This wall stands behind a robot's cotton store and holds the servo that tips the store's lid. The servo is a standard one: body 40.5 × 20.2 mm, lug holes 48 × 10 mm, stall torque 2.1 N m. It stands upright and comes in from behind, with its output axis at x = 124 from the robot's middle and 67 mm above the deck; the body's middle lies 10.25 mm lower. M3 screws can go into the deck at x = 72.5, 96.5 and 109, all 23 mm behind the store. A cotton funnel leans back over the wall's line, left of x = 100 and from 62 mm up. To the right, nothing may stand beyond x = 140. The workshop builds two a year.

The servo's torque makes this more than a cover, so it is 3.04 mm 5052-H32 aluminium plate, laser-cut and bent. That thickness also takes tapped M3 holes for the servo's lugs, and the screws go in from behind with the servo.

The foot runs 28 mm to the rear because the deck's screws lie 23 mm back.

Left of x = 101.5 the wall is only 30 mm high, which lets the funnel pass. Right of that it rises to 89 mm, 8 mm above the upper lug holes.

The servo's cut-out is open to the right edge. Closed, it would leave a strip under 3 mm wide at x = 137. The upper lugs then hang on a 12.1 mm strip beside the servo. Even with the full stall torque on it, that strip bends at 2100 N mm / 74 mm³ = 28 MPa.

CAD program (FreeCAD, mm):

```python
"""Bin back. Origin on the deck, on the inner face. Notch and lug holes for a standard servo."""

import FreeCAD as App
import Part
from FreeCAD import Vector

PLATE = 3.04
M3 = 3
M3_CLEAR = 3.4
SERVO_L = 40.5
SERVO_W = 20.2
SERVO_NOSE = 10
SERVO_HOLES = (48, 10)
SERVO_MID = SERVO_NOSE - SERVO_L / 2
DECK_Z = 63
DRIVES = {"front left": ((-105, -74), (-1, 0)), "front right": ((106, -79), (0, -1)), "rear right": ((105, 74), (1, 0)), "rear left": ((-106, 79), (0, 1))}
BRACKET_HOLES = 28
BRACKET_ROWS = (8.5, 32.5)
SHELL_AXIS = (124, 130)
BIN_X = (57, 137)
BIN_Y = (-26, 65)
BIN_H = 99
BIN_BACK_SCREW = 109
BIN_BACK_FOOT = 28
BIN_BACK_LOW = 30
FUNNEL_X = (-2, 100)
FUNNEL_GAP = 1.5
X, Y, Z = Vector(1, 0, 0), Vector(0, 1, 0), Vector(0, 0, 1)
SIDES = (-1, 1)


def grid(width, depth, x=0, y=0):
    return [(x + i * width / 2, y + j * depth / 2) for i in SIDES for j in SIDES]


def drill(shape, diameter, spots, depth, out=Z):
    """Holes from spots on a face that looks along out."""
    return shape.cut([Part.makeCylinder(diameter / 2, depth, spot, out * -1) for spot in spots])


def angle_section(left, right, foot, leg, t):
    """A sheet bent through 90 degrees with its outer corner on the x axis; foot runs along y and leg along z."""
    corners = [(0, 0), (foot, 0), (foot, t), (t, t), (t, leg), (0, leg), (0, 0)]
    section = Part.Face(Part.makePolygon([Vector(left, y, z) for y, z in corners]))
    sheet = section.extrude(X * (right - left))
    for corner, radius in ((0, 2 * t), (t, t)):
        middle = Vector((left + right) / 2, corner, corner)
        bend = [e for e in sheet.Edges if e.CenterOfMass.distanceToPoint(middle) < 0.001]
        sheet = sheet.makeFillet(radius, bend)
    return sheet


def bracket_spots(name):
    """A motor bracket's screws on top of the deck: the row at the wheel, then the inner row."""
    (x, y), way = DRIVES[name]
    out = Vector(way[0], way[1], 0)
    along = Z.cross(out)
    return [Vector(x, y, DECK_Z) + along * (side * BRACKET_HOLES / 2) - out * row for row in BRACKET_ROWS for side in SIDES]


BIN_SHARED = sorted(bracket_spots("rear right"), key=lambda spot: spot.y)[2:]
BIN_BACK_SPOT = Vector(BIN_BACK_SCREW, BIN_SHARED[0].y, DECK_Z)


def upright(outline, foot, t):
    """A sheet that stands on a bent foot: outline as (x, z), the face on the outside of the bend at y = 0, foot toward y = foot."""
    left, right = min(x for x, z in outline), max(x for x, z in outline)
    sheet = angle_section(left, right, foot, max(z for x, z in outline), t)
    face = Part.Face(Part.makePolygon([Vector(x, -foot, z) for x, z in outline + outline[:1]]))
    block = face.extrude(Y * (2 * foot))
    corners = [e for e in block.Edges if e.BoundBox.YLength > foot and e.CenterOfMass.z > 1]
    return sheet.common(block.makeFillet(2, corners))


x, z, post_x = SHELL_AXIS[0], SHELL_AXIS[1] - DECK_Z + SERVO_MID, FUNNEL_X[1] + FUNNEL_GAP
back = upright([(BIN_X[0], 0), (BIN_X[1], 0), (BIN_X[1], BIN_H - 10), (post_x, BIN_H - 10), (post_x, BIN_BACK_LOW), (BIN_X[0], BIN_BACK_LOW)], BIN_BACK_FOOT, PLATE)

notch_w, notch_h = 2 * SERVO_W + 0.6, SERVO_L + 0.6
notch = Part.makeBox(notch_w, PLATE, notch_h, Vector(x + SERVO_W / 2 - notch_w / 2, 0, z - notch_h / 2))
notch = notch.makeFillet(0.8, [e for e in notch.Edges if e.BoundBox.YLength > PLATE / 2])
back = back.cut(notch)

back = drill(back, M3, [Vector(a, PLATE, b) for a, b in grid(*SERVO_HOLES[::-1], x, z)], PLATE, Y)
back = drill(back, M3_CLEAR, [Vector(spot.x, spot.y - BIN_Y[1], PLATE) for spot in BIN_SHARED + [BIN_BACK_SPOT]], PLATE)

result = back.removeSplitter()
Part.show(result)
```
